A gearmotor sets the height of a wire bonder's tool through a cam, which is the part wanted here. It sits on a 6 mm shaft between a spacer and a belt pulley whose faces are 7 mm apart, and the pulley drives it through an M3 screw 9 mm from the axis; a 16 mm ball-bearing roller, running 1 to 6 mm from the spacer's face, rests with its centre 30 mm in front of the shaft and must be pushed 8.5 mm further in 130° of turn, always in one direction, because a position sensor reads the motion. A fixed 4 mm pin 13 mm below the shaft, reaching 6 mm past the spacer's face, is there to end the turn both ways; the drive gives up to 0.3 N·m, the room is clean and dry, and we build 300 a year.

A plain disc bored off centre does this job, and its track can be turned and ground round. The disc is 52.6 mm across with 4.7 mm of throw. The 130° are centred between the dead centres, about 25° from each, which gives 2 x 4.7 x cos 25° = 8.5 mm. Nearer a dead centre the roller would hardly move, and past it the sensor's reading would turn back.

The stop is an arc slot, 4.2 mm wide, round the 4 mm pin. It lies on the disc's thin side and still leaves 6.5 mm of steel outside it. At full torque the pin takes 300 N·mm/13 mm = 23 N.

A link that jams at the start, where the force's lever about the shaft is shortest, would load the track with 300 N·mm/1.77 mm = 170 N, and a hard bearing ring rolls on it at every bond. I therefore use O1 tool steel, hardened and then ground in bore and track. The 7 mm width leaves 1 mm on each side of the roller. The M3 thread for the pulley's screw is opposite the slot.

The model, in CadQuery:

```python
"""Height cam, at the start of its turn.

The origin is on the shaft's axis at the spacer's face; x points forward to the roller, y down to the stop pin and z to the pulley.
"""

import math
import cadquery as cq


def polar(radius, degrees):
    return radius * math.cos(math.radians(degrees)), radius * math.sin(math.radians(degrees))


SHAFT_D = 6
CAM_X = -190
CAM_R = 26.3
CAM_THROW = 4.7
CAM_T = 7
CAM_SCREW = (-9, 0)
ROLLER_X, ROLLER_R = -160, 8
CAM_START = math.degrees(math.acos(((CAM_R + ROLLER_R) ** 2 - (ROLLER_X - CAM_X) ** 2 - CAM_THROW ** 2) / (2 * CAM_THROW * (ROLLER_X - CAM_X))))
CAM_MIDDLE, CAM_SWING, CAM_STOP_R, CAM_SLOT = polar(-CAM_THROW, CAM_START), 130, 13, 4.2


def cam_slot():
    inner, outer = CAM_STOP_R - CAM_SLOT / 2, CAM_STOP_R + CAM_SLOT / 2
    start, middle, end = 90 - CAM_SWING, 90 - CAM_SWING / 2, 90
    return (
        cq.Workplane("XY")
        .moveTo(*polar(outer, start))
        .threePointArc(polar(outer, middle), polar(outer, end))
        .tangentArcPoint(polar(inner, end), relative=False)
        .threePointArc(polar(inner, middle), polar(inner, start))
        .tangentArcPoint(polar(outer, start), relative=False)
        .close()
        .extrude(CAM_T)
    )


cam = (
    cq.Workplane("XY")
    .moveTo(*CAM_MIDDLE)
    .circle(CAM_R)
    .extrude(CAM_T)
    .edges("%CIRCLE")
    .chamfer(0.3)
)
bores = (
    cq.Workplane("XY")
    .circle(SHAFT_D / 2)
    .moveTo(*CAM_SCREW)
    .circle(3 / 2)
    .extrude(CAM_T)
)

result = cam.cut(bores).cut(cam_slot())
```
